- Centre of a silver robot's rib shell, between the chest plate above and the belly below.
- Origin at the waist joint; −Y forward, Z up.
- Left and right rib parts: joined for good at x ±81, and below at z 72. Each has a tongue 12 wide and 2 thick that lies behind this part's 3 mm edge from z 99 to 196. They carry the whole shell.
- Chest plate: its lower edge, in front view at y −155, runs through x 0, z 290; ±38, 213; ±81, 224, dropping 0.6 for each mm rearward. It comes off separately.
- Belly: a dome that doesn't tilt with the ribs. Half width 76 at z 50 and 50 at z 88, top at z 110, front at y −108.
- The trunk bends 25° forward, 10° back and 15° sideways.
- Guests see it from close by, so no inner parts may show past the belly.
- Six a year.

The belly stays put while the ribs tilt over it, so the lower edge is an arch that stands well off the dome: its crown is at z 142, 32 above the belly's top.

Such a gap would show a thin edge and the mechanism behind it. The arch therefore turns inward as a lip 3 thick at the crown and about 4 on the flanks, reaching 14 back from the outer surface. It makes the edge look solid and stiffens it, as it has no support of its own.

The lip alone wouldn't hide the mechanism. It runs straight back, so a guest who looks in level would see through the 32 above the belly. A screen of black stretch cloth therefore closes the gap along the whole arch. It is bonded on top of the lip after painting, goes over the belly's rear edge and is held inside it with hook-and-loop tape, where the cloth's pull can't peel it. The belly's designer is asked for a strip of that tape, 10 wide, along the inside of the edge. Only the cloth may go round the edge itself, as the robot's spine passes less than 4 behind it when the trunk bends 25° forward.

At the crown the cloth spans 64 when the trunk is upright and 108 when it bends 25° forward, a stretch of 70%. It is an elastane knit that stretches by 100%, which leaves room for the sideways tilt. At 10° back the span is 59: the cloth hangs 5 slack, but still covers the gap. The tape is undone from behind, with the robot's back shell off, before the rib shell is drawn off.

The rest is a plain 3 mm wall, printed in PA12. The part has no screw posts, since the ribs on both sides carry it; their tongues are bonded behind its edges, and the whole rib shell is painted as one.

At the top it follows the chest plate's edge 1 mm lower, which leaves 0.4 square to the flanks of the point. The plate's edge slopes down behind this one, and pulled straight forward it would catch after 1.7 mm. So the rib shell is drawn off forward first: the gap then opens, and no paint is scraped. In the middle it rises to a point between the two halves of the chest.

CAD program (build123d, mm):

```python
"""Sternum."""

import math
from bisect import bisect
from functools import cache
from itertools import accumulate
from build123d import *

SHOULDER_H = 340
SIDES = {1: "left", -1: "right"}
X = Vector(1, 0, 0)
Y = Vector(0, 1, 0)
FAR = 600


def block(x0, x1, y0, y1, z0, z1):
    return Solid.make_box(x1 - x0, y1 - y0, z1 - z0, Plane(origin=(x0, y0, z0)))


def rod(d, start, way, length):
    return Solid.make_cylinder(d / 2, length, Plane(origin=start, z_dir=way))


def prism(points, plane, start, end, curved=False):
    """An outline in the plane, drawn out from start to end along the plane's normal."""
    corners = [plane.from_local_coords((u, v, start)) for u, v in points]
    rim = Wire([Edge.make_spline(corners), Edge.make_line(corners[-1], corners[0])]) if curved else Wire.make_polygon(corners)
    return Solid.extrude(Face(rim), plane.z_dir * (end - start))


def both_sides(half):
    """An outline from its half at positive u."""
    return [*half, *((-u, v) for u, v in reversed(half) if u)]


def oval(u, z, length, width, slant, bearing, grown=0):
    """An oval that runs outward from the limb's middle; bearing 0 is the front, 90 the left."""
    rim = Wire.make_ellipse(length / 2 + grown, width / 2 + grown)
    return Solid.extrude(Face(rim), (0, 0, 200)).moved(Rot(Z=bearing) * Pos(u, -10, z) * Rot(X=90) * Rot(Z=slant))


def section(z, half, front, back, n, mid, count, relief):
    """A closed curve at height z. n: 2 is an ellipse, 3 full; mid: where it is widest."""
    points = []
    for k in range(count):
        turn = 2 * math.pi * k / count
        turn += 0.6 * math.sin(turn) if relief else 0
        across, along = math.sin(turn), math.cos(turn)
        reach = (abs(across) ** n + abs(along) ** n) ** (-1 / n)
        x, y = half * reach * across, mid + (back - mid if along > 0 else mid - front) * reach * along
        if relief and along < 0:
            y -= sum(high * math.exp(-(((x - side * u) / wide) ** 2) - ((z - v) / tall) ** 2) for u, v, wide, tall, high in relief for side in ((1, -1) if u else (1,)))
        points.append((x, y, z))
    return Wire([Edge.make_spline(points, periodic=True, parameters=list(range(count + 1)))])


def even(rows, count):
    """Rows at even steps, on curves through the given ones that never overshoot them."""
    steps = [math.hypot(b[0] - a[0], max(abs(v - u) for u, v in zip(a[1:4], b[1:4]))) for a, b in zip(rows, rows[1:])]
    rates = [[(v - u) / h for u, v in zip(a, b)] for a, b, h in zip(rows, rows[1:], steps)]
    slopes = [rates[0], *([2 * p * q / (p + q) if p * q > 0 else 0 for p, q in zip(a, b)] for a, b in zip(rates, rates[1:])), rates[-1]]
    run, out = [0, *accumulate(steps)], []
    for i in range(count):
        k = min(bisect(run, s := i * run[-1] / (count - 1)) - 1, len(steps) - 1)
        t, h = (s - run[k]) / steps[k], steps[k]
        out.append([(1 + 2 * t) * (1 - t) ** 2 * a + t * (1 - t) ** 2 * h * p + t * t * (3 - 2 * t) * b + t * t * (t - 1) * h * q for a, b, p, q in zip(rows[k], rows[k + 1], slopes[k], slopes[k + 1])])
    return out


def inset(rows, wall):
    """The rows of the surface that lies a wall further in."""
    out = []
    for k, (z, half, front, back, *rest) in enumerate(rows):
        a, b = rows[max(k - 1, 0)], rows[min(k + 1, len(rows) - 1)]
        leans = [math.atan2(sign * (b[i] - a[i]), b[0] - a[0]) for i, sign in ((1, 1), (2, -1), (3, 1))]
        rise = wall * math.sin(sum(leans) / 3)
        side, fore, aft = ((wall - rise * math.sin(lean)) / math.cos(lean) for lean in leans)
        out.append((z + rise, half - side, front + fore, back - aft, *rest))
    return out


@cache
def body(rows, wall=0, relief=(), levels=12, count=20):
    """A smooth solid through rising rows (z, half width, front, back, n, mid), or what lies a wall inside it."""
    rows = even([(*r, (r[2] + r[3]) / 2)[:6] for r in rows], levels)
    return Solid.make_loft([section(*r, count, relief) for r in (inset(rows, wall) if wall else rows)])


def segment(whole, room, *laps):
    """The part of a large shell that lies in the room and fits the printer, with the laps by which it is bonded to its neighbours."""
    with BuildPart() as part:
        add(whole)
        add(room, mode=Mode.INTERSECT)
        for tongue in laps:
            add(tongue)
    return part.part


WALL, SEAM, SUNK = 3, 0.3, 3.5  # wall and half the gap between two shells
POST_D, INSERT_D, INSERT_L, POST_FLOOR = 12, 5, 8, 6  # posts for M4 screws and heat-set inserts
FRONT = block(-FAR, FAR, -FAR, -SEAM, -FAR, FAR)
RIBS = ((-86, 141, -98, 112, 2.4, 0), (-40, 153, -108, 116, 2.5, 0), (46, 146, -120, 108, 2.5, 0), (116, 154, -130, 108, 2.6, 0), (202, 174, -130, 114, 2.7, 0), (300, 192, -137, 120, 2.7, 0))
RIB_ARCH = ((128, -95), (116, -55), (100, 0), (74, 76), (42, 124), (0, 142))
RIB_HEM = ((-160, -72), (-80, -71), (-45, -58), (0, -50), (50, -33), (160, -25))
RIB_VENTS = tuple((s * 8, z, 78, 13, s * 27, s * 52) for s in SIDES for z in (140, 116, 92))
PECTORAL, PECTORAL_Y, PECTORAL_DROP = ((0, 290), (38, 213), (118, 234), (157, 316), (178, 345), (240, 345), (240, 560)), -155, 0.6
ARCH_SEAM = 72
SIDE_SEAM = 81
ARCH_LIP = 14  # the screen of stretch cloth is bonded on top of this lip
ARMHOLE, ARMHOLE_X = ((-12, 226), (34, 262), (62, 312), (52, 360), (0, 382), (-58, 360), (-84, 312), (-62, 266), (-12, 226)), 135
SHOULDER_ROOM_D, SHOULDER_ROOM_X = 128, 176
EDGE_BACK = 2.5
RIB_EDGES = ((128, -108, 225), (143, -102, 254), (158, -96, 282)), ((155, -98, 278), (165, -90, 287), (176, -77, 294))
RIB_POSTS = tuple((s * 108, z) for s in SIDES for z in (154, 105))
BACKBONE_Y = 44
STANDOFF_L = 100


def beyond(edge, plane, way):
    """All that lies above (1) or below (-1) a trim line."""
    return prism([*edge, (edge[-1][0], way * FAR), (edge[0][0], way * FAR)], plane, -FAR / 2, FAR / 2)


def skin(rows, vents=(), pods=(), **grid):
    """The outside of a shell and the room in it, with its sunk ovals and its raised pods."""
    outside, room = body(rows, **grid), body(rows, WALL, **grid)
    if vents:
        outside = outside.cut(*(oval(*vent) for vent in vents)).fuse(body(rows, SUNK, **grid))
        room = room.cut(*(oval(*vent, WALL) for vent in vents)).fuse(body(rows, SUNK + WALL, **grid))
    for pod, place in pods:
        outside, room = outside.fuse(body(pod).moved(place)), room.fuse(body(pod, WALL).moved(place))
    return outside, room


def hollow(room, seats, way, screwed=False):
    """Takes the room out of the shell in hand, and leaves a post on each seat: bored for a screw, or for an insert."""
    add(room.cut(*(rod(POST_D, seat, way, FAR) for seat in seats)), mode=Mode.SUBTRACT)
    if screwed:
        add([rod(4.5, Vector(seat) - way, way, POST_FLOOR + 2).fuse(rod(8.5, Vector(seat) + way * POST_FLOOR, way, FAR)) for seat in seats], mode=Mode.SUBTRACT)
    else:
        add([rod(INSERT_D, Vector(seat) - way, way, INSERT_L + 4) for seat in seats], mode=Mode.SUBTRACT)


def blunt(*edges):
    """Takes these edges of the shell in hand back to a land, on both sides of the figure."""
    for points in edges:
        for s in SIDES:
            path = Edge.make_spline([(s * x, y, z) for x, y, z in points])
            add(Solid.sweep(Face(Wire.make_circle(EDGE_BACK, Plane(path @ 0, z_dir=path % 0))), path), mode=Mode.SUBTRACT)


def pectoral(lift=0):
    """All that lies above the bevelled lower edge of the chest plate."""
    start = -200
    rim = [(x, start, z + lift + (PECTORAL_Y - start) * PECTORAL_DROP) for x, z in both_sides(PECTORAL)]
    return Solid.extrude(Face(Wire.make_polygon(rim)), Vector(0, 1, -PECTORAL_DROP) * (20 - start))


def armholes():
    rim = Edge.make_spline([(ARMHOLE_X, y, z) for y, z in ARMHOLE])
    left = Solid.extrude(Face(Wire([rim])), X * FAR).fuse(rod(SHOULDER_ROOM_D, (SHOULDER_ROOM_X, 0, SHOULDER_H), X, FAR))
    return [left, left.mirror(Plane.YZ)]


@cache
def rib_skin():
    outside, room = skin(RIBS, RIB_VENTS, count=28)
    return outside.cut(beyond(RIB_HEM, Plane.YZ, -1), *armholes()), room


@cache
def rib_shell():
    outside, room = rib_skin()
    with BuildPart() as ribs:
        add(outside)
        add(FRONT, mode=Mode.INTERSECT)
        add([pectoral(-1), prism(both_sides(RIB_ARCH), Plane.XZ, 0, FAR, curved=True)], mode=Mode.SUBTRACT)
        lip = prism(both_sides([(x + WALL * bool(x), z + WALL * (z > 50)) for x, z in RIB_ARCH]), Plane.XZ, 0, FAR, curved=True)
        hollow(room.cut(lip).fuse(body(RIBS, ARCH_LIP, count=28)), [(x, BACKBONE_Y - STANDOFF_L, z) for x, z in RIB_POSTS], -Y)
        blunt(*RIB_EDGES)
    return ribs.part


result = segment(rib_shell(), block(-SIDE_SEAM, SIDE_SEAM, -FAR, FAR, ARCH_SEAM, FAR))
```
